A compass has a turning ring that must click every 3° and stay where it is set. One spring under the ring does both.

- The ring's underside has 120 radial vee notches, 0.95 mm wide and 0.35 mm deep. The spring meets them at 23.9 mm from the ring's axis.
- The spring lies tangentially in two pockets: 16.8 mm over their ends, 1.8 mm wide, 15 mm clear between them. The pocket floors are 0.94 mm below the ring's underside; between them there is 1 mm more depth.
- The ring can drop 0.2 mm under a finger and rise about 0.2 mm.
- Aim for 0.5 N on the ring at rest, risen; the ring and its window weigh 3 g.
- A magnetic needle turns close by.
- Wet at times; thousands of clicks.
- 200,000 a year.

The pockets suggest a leaf held at both ends with a hump in the middle. Phosphor bronze suits it: springy, non-magnetic and resistant to damp. It is stamped in a progressive die from 0.2 mm strip, 1.6 mm wide and 16.4 mm long.

The hump is 0.9 mm high with 40° flanks and a 0.8 mm outer radius. That radius bridges the vee, so the nose sinks in only 0.16 mm. The ring therefore climbs out smoothly in either direction.

As a beam on its tips, the leaf has a rate of 48EI/L³ = 48 x 110,000 x 0.00107 / 16.4³ = 1.3 N/mm. The die overbends the crest by 8.5°, which gives the preload once the leaf is held down by the ring.

I estimate 0.44 N at rest with the ring risen, a little short of the aim. More overbend would make the leaf take a set when a finger presses the ring down.

CAD program (CadQuery, mm):

```python
"""Click spring. Along y, with the underside of its ends on z = 0."""

from math import cos, radians, sin, tan
import cadquery as cq

SPRING_L = 16.4
SPRING_W = 1.6
SPRING_T = 0.2
HUMP_H, HUMP_ANGLE, HUMP_R = 0.9, 40, 0.6
HUMP_MID_R = HUMP_R + SPRING_T / 2
HUMP_PEAK = HUMP_H + HUMP_MID_R * (1 / cos(radians(HUMP_ANGLE)) - 1)
HUMP_RUN = HUMP_PEAK / tan(radians(HUMP_ANGLE))

# Ends of the bends along the middle of the strip
angle = radians(HUMP_ANGLE)
setback = HUMP_MID_R * tan(angle / 2)
foot_y = HUMP_RUN + setback
rise_y, rise_z = HUMP_RUN - setback * cos(angle), setback * sin(angle)
crest_y, crest_z = HUMP_MID_R * sin(angle), HUMP_H - HUMP_MID_R * (1 - cos(angle))

path = (
    cq.Workplane("YZ", origin=(0, 0, SPRING_T / 2))
    .moveTo(-SPRING_L / 2, 0)
    .lineTo(-foot_y, 0)
    .tangentArcPoint((-rise_y, rise_z), relative=False)
    .lineTo(-crest_y, crest_z)
    .threePointArc((0, HUMP_H), (crest_y, crest_z))
    .lineTo(rise_y, rise_z)
    .tangentArcPoint((foot_y, 0), relative=False)
    .lineTo(SPRING_L / 2, 0)
)

result = (
    cq.Workplane("XZ", origin=(0, -SPRING_L / 2, SPRING_T / 2))
    .rect(SPRING_W, SPRING_T)
    .sweep(path)
)
```
